- Hangs under a robot's rotating turret and strikes a buffer on the base when the turret overruns its travel.
- Datum: the flat underside of an iron boss, Ø56 mm, on the turret. A blind socket up to 45 mm deep may be bored in it to suit.
- The boss has an M8 cross thread, 16 mm above the datum.
- Buffers: Ø50 mm, with their axis 31 mm below the datum. The base's highest point under the sweep is 88 mm below it; at the front it falls away to 145 mm below.
- Load: the drive's peak torque of 9,900 Nm, at 288 mm radius, without lasting bend.
- In a runaway at full speed this piece may yield, but turret and base may not. It must then be changed from below without lifting the turret.
- 300 a year, plus spares. Shop air with oil and scale.

Peak torque gives 9,900 / 0.288 = 34 kN, acting 31 mm below the boss: 1,070 Nm of bending. A 30 mm round has a section modulus of 2,630 mm³, so it sees about 405 MPa. Quenched and tempered 42CrMo4 yields at about 750 MPa in this size. A 25 mm pin would see 695 MPa, with almost nothing in hand.

The pin stands 60 mm out, which covers the whole buffer, whose lower edge is 56 mm down, and still clears the base by 28 mm. Another 45 mm sits in the socket. The boss keeps 13 mm of iron round it, so in a runaway the pin is the piece that bends.

It is a plain cylinder, turned from bar with 1 mm chamfers. At 105 mm long it still comes out downward at the front, where the base lies 145 mm below. At 0.08 mm under the socket's size it slides in by hand from below, and the boss's cross screw grips it. With no head, flat or thread, a spare is cheap and goes in at any angle.

The model, in build123d:

```python
"""Stop pin. z = 0 is the underside of the turret's boss, and z points down, out of the socket."""

from typing import NamedTuple
from build123d import *

SLIDING = 0.08
SLOT_RUN = 2  # a dowel's slot is so much longer than wide
CUT = Mode.SUBTRACT


class Round(NamedTuple):
    """A turned shape along z from start: steps (diameter, up to z) outside and inside, and grooves (diameter, from z, width)."""
    start: float
    outside: list
    inside: list = ()
    grooves: list = ()
    edge: float = 0.5
    bore_grooves: list = ()
    nose: float = 0  # a longer chamfer outside, at the start
    mouth: float = 0  # and in the bore, at the end

    @property
    def end(self):
        return self.outside[-1][1]

    def line(self, outer):
        """(radius, z) along the outside or the bore, with every outer corner chamfered."""
        steps = list(self.outside if outer else self.inside or [(0, self.end)])
        way, points, z = (1 if outer else -1), [], self.start
        for k, (d, to) in enumerate(steps):
            before, after = (steps[j][0] if 0 <= j < len(steps) else d - 99 * way for j in (k - 1, k + 1))
            c = self.edge * (d > 0)
            a, b = self.nose * (outer and k == 0) or c, self.mouth * (not outer and to == self.end) or c
            points += [(d / 2 - way * a, z), (d / 2, z + a)] if way * (d - before) > 2 * a > 0 else [(d / 2, z)]
            points += [(d / 2, to - b), (d / 2 - way * b, to)] if way * (d - after) > 2 * b > 0 else [(d / 2, to)]
            z = to
        return points

    def diameter(self, z, outer=True):
        return next(d for d, to in (self.outside if outer else self.inside or [(0, self.end)]) if z <= to)


STOP_SOCKET = (30, 45)
STOP_PIN = Round(-STOP_SOCKET[1], [(STOP_SOCKET[0] - SLIDING, 60)], edge=1)


def outline(points, plane=Plane.XY):
    """A face through corners (u, v) or (u, v, radius)."""
    if sum(p[0] * q[1] - q[0] * p[1] for p, q in zip(points, [*points[1:], points[0]])) < 0:
        points = points[::-1]
    face = Face(Wire.make_polygon([(p[0], p[1]) for p in points]))
    for u, v, radius in (p for p in points if len(p) > 2):
        face = face.fillet_2d(radius, [face.vertices().sort_by_distance((u, v, 0))[0]])
    return face.moved(plane.location)


def oblong(length, width, plane=Plane.XY):
    a, r = (length - width) / 2, width / 2
    edges = [Edge.make_line((-a, -r), (a, -r)), Edge.make_three_point_arc((a, -r), (a + r, 0), (a, r)),
             Edge.make_line((a, r), (-a, r)), Edge.make_three_point_arc((-a, r), (-a - r, 0), (-a, -r))]
    return Face(Wire(edges)).moved(plane.location)


def ring(bore, diameter, z0, z1, plane=Plane.XY, mode=Mode.ADD, edge=0):
    revolve_round(Round(z0, [(diameter, z1)], [(bore, z1)], edge=edge), plane, mode)


def revolve_round(shape, plane=Plane.XY, mode=Mode.ADD):
    points = list(dict.fromkeys(shape.line(True) + shape.line(False)[::-1]))
    revolve(outline(points, Plane(plane.origin, x_dir=plane.x_dir, z_dir=-plane.y_dir)), Axis(plane.origin, plane.z_dir), mode=mode)
    for diameter, z, width in shape.grooves:
        ring(diameter, shape.diameter(z) + 2, z, z + width, plane, CUT)
    for diameter, z, width in shape.bore_grooves:
        ring(shape.diameter(z, False) - 2, diameter, z, z + width, plane, CUT)


def drill(*patterns):
    cutters = []
    for holes in patterns:
        r, core, deep = (holes.size if holes.kind == "tapped" else holes.drill) / 2, holes.drill / 2, holes.drill_depth
        wide, c = holes.mouth / 2, holes.chamfer
        mouth = [(wide + c, 1), (wide + c, 0), (wide, -c)] if c else [(wide, 1)]
        mouth += [(wide, -holes.sink), (r, -holes.sink)] if holes.sink else []
        end = [(r, -deep - 2), (0, -deep - 2)] if holes.through else [(r, -holes.depth), (core, -holes.depth), (core, -deep), (0, -deep - 0.6 * core)]
        cutter = Solid.revolve(outline(list(dict.fromkeys([(0, 1), *mouth, *end])), Plane.XZ), 360, Axis.Z)
        cutters += [cutter.moved(place) for place in holes.places]
    if cutters:
        add(cutters, mode=CUT, clean=False)


def mill_slots(*slots):
    for slot in slots:
        extrude(oblong(slot.width + SLOT_RUN, slot.width, slot.plane.offset(-slot.depth)), slot.depth + 1, dir=slot.face.z_dir, mode=CUT)


def turned(shape, *holes, slots=()):
    with BuildPart() as piece:
        revolve_round(shape)
        mill_slots(*slots)
        drill(*holes)
    return piece.part


result = turned(STOP_PIN)
```
